Between an encoder's shaft and its glass code disc sits a small hub. The plane on which the disc lies is the datum; plus is toward the bearings.

- The disc is 36 mm across and 1 mm thick, with a 12 mm bore, and lies on the minus side of the datum. Its pattern isn't true to its bore, so it is centred by eye on the turning shaft before its glue sets.
- A fixed glass mask stands 0.1 mm above the disc, so the disc must run flat.
- Shaft tail: 4.99 mm across. A 5 × 8 mm shim bears on the hub at +2.0.
- A wave washer, 8.2 × 12 mm, presses on the same plane with 33 N.
- An M3 screw with a 7 mm washer clamps from below, at -1.0.
- The housing bore around it is 22 mm.
- Up to 5000 rpm; 10,000 hubs a year.

Flatness of the running disc governs this part. It is turned in aluminium 6061-T6, with the disc's seat and the reamed 5 mm bore cut in one chucking so that they are square to each other. The back is then faced parallel to the seat, because shim and wave washer both bear there.

The flange is 16 mm across and 2 mm thick. That covers the 12 mm washer, leaves 3 mm to the housing bore, and gives the glue a ring from 12 to 16 mm, or 88 mm².

The pilot is 11.6 mm, deliberately smaller than the disc's bore: 0.2 mm all round lets the disc be shifted until its pattern runs true. It is 1 mm long, level with the disc's far face, and the screw's 7 mm washer bears on its end. A 0.2 mm chamfer at the bore's mouth helps the hub onto the shaft.

CAD program (FreeCAD, mm):

```python
"""Hub."""

import FreeCAD as App
import Part
from FreeCAD import Vector

HUB_D, HUB_H, HUB_BORE, HUB_PILOT_D, HUB_EDGE = 16, 2, 5, 11.6, 0.2  # the pilot leaves room to centre the disc
DISC_T = 1

pilot = Part.makeCylinder(HUB_PILOT_D / 2, DISC_T, Vector(0, 0, -DISC_T))
hub = Part.makeCylinder(HUB_D / 2, HUB_H).fuse(pilot).removeSplitter()

rims = [
    e
    for e in hub.Edges
    if abs(e.CenterOfMass.z - HUB_H) < 1e-6 or abs(e.CenterOfMass.z + DISC_T) < 1e-6
]
hub = hub.makeChamfer(HUB_EDGE, rims)

bore = Part.makeCylinder(HUB_BORE / 2, HUB_H + DISC_T + 2, Vector(0, 0, -DISC_T - 1))
countersink = Part.makeCone(
    HUB_BORE / 2, HUB_BORE / 2 + HUB_EDGE, HUB_EDGE, Vector(0, 0, HUB_H - HUB_EDGE)
)

result = hub.cut(bore).cut(countersink)
Part.show(result)
```
